- Function: holds the upper ends of two bolts on which support rollers turn. The rollers press on a round column and keep a lifting arm from tilting. A second part holds the lower ends.
- Datum: the column's axis, with x toward the arm's post.
- Column: 152 mm in diameter. This part turns round it and must not touch it.
- Bolts: M10, upright, at x = 93.1 mm and y = 39.2 mm to each side. Under this part each clamps a 24 mm hexagon, which is turned to set the roller.
- Rollers: centred at x = 93.6 mm and y = 37.8 mm to each side, 1.5 mm from their bolts. The hexagons share these centres.
- Post: an upright steel tube, 60 mm wide, its near face at x = 145 mm. Its corners are rounded to 10 mm, which leaves 40 mm of that face flat.
- Load: up to 6.3 kN on one bolt, directed away from the column.
- Indoors, in dust; 300 needed a year.

The rollers push this plate outward and against the post, so it works in its own plane and can be a flat laser-cut piece of S235. At 8 mm thick, 6.3 kN on an M10 bolt is 79 MPa of bearing pressure.

Each roller's load points 22° outward and passes 54 mm from the middle of the post's face, so one loaded roller also bends the plate at its weld. The whole 6.3 kN, taken here as for the bearing pressure, makes 342 N m there. On the 40 mm by 8 mm that meets the flat of the post, that is 160 MPa, or 179 MPa with the thrust. S235 yields at 235 MPa, only 1.3 times that.

Round each roller's centre the plate has an 18 mm lobe, which covers the 24 mm hexagon clamped under it. The inner edge is an arc of 81 mm radius, 5 mm clear of the column, and runs into the lobes. The least steel beside each bolt hole is 11 mm, at the lobe's rounded end.

From the lobes the outline narrows to 70 mm at the post. That is 5 mm more than the post on each side, but no ledge for the weld: the post's rounded corners fall away from the plate, so the weld runs along the 40 mm flat and ends there. The edge there is straight and butts on the post's face.

The holes are 10.5 mm. A close fit isn't needed, since the rollers are set after the plates are welded.

The model, in build123d:

```python
"""Roller yoke."""

from collections import namedtuple
from math import cos, radians, sin
from build123d import *

Tube = namedtuple("Tube", "w h wall")
Pipe = namedtuple("Pipe", "d wall")
HOLE = {6: 6.6, 8: 9, 10: 10.5, 12: 13.5, 16: 17.5}  # for a screw of that size
COLUMN = Pipe(152, 5)
CHORD = Tube(60, 80, 3)
ROOT_X = 185
ROOT_BACK = ROOT_X - CHORD.h / 2
ROLLER_D = 50
ROLLER_SPREAD = 22
THROW = 1.5
YOKE_T, YOKE_LOBE, YOKE_GAP = 8, 18, 5
ROLLER_R = (COLUMN.d + ROLLER_D) / 2
ROLLERS = [(ROLLER_R * cos(radians(ROLLER_SPREAD)), side * ROLLER_R * sin(radians(ROLLER_SPREAD))) for side in (-1, 1)]


def polar(r, angle, start=(0, 0)):
    return start[0] + r * cos(radians(angle)), start[1] + r * sin(radians(angle))


THROW_TURNS = [side * (ROLLER_SPREAD + 90) for side in (-1, 1)]
ROLLER_BOLTS = [polar(THROW, turn, roller) for turn, roller in zip(THROW_TURNS, ROLLERS)]
reach = ROOT_BACK

x, y = ROLLERS[1]
with BuildPart() as part:
    with BuildSketch():
        with Locations((x, 0)):
            SlotCenterToCenter(2 * y, 2 * YOKE_LOBE, rotation=90)
        side = [(x, y + YOKE_LOBE), (x + YOKE_LOBE, y + YOKE_LOBE), (ROOT_BACK, CHORD.w / 2 + YOKE_GAP)] + [(reach, CHORD.w / 2 + YOKE_GAP)] * (reach > ROOT_BACK)
        Polygon(*[(u, -v) for u, v in side], *side[::-1], align=None)
        Circle(COLUMN.d / 2 + YOKE_GAP, mode=Mode.SUBTRACT)
        with Locations(*ROLLER_BOLTS):
            Circle(HOLE[10] / 2, mode=Mode.SUBTRACT)
    extrude(amount=YOKE_T)

result = part.part
```
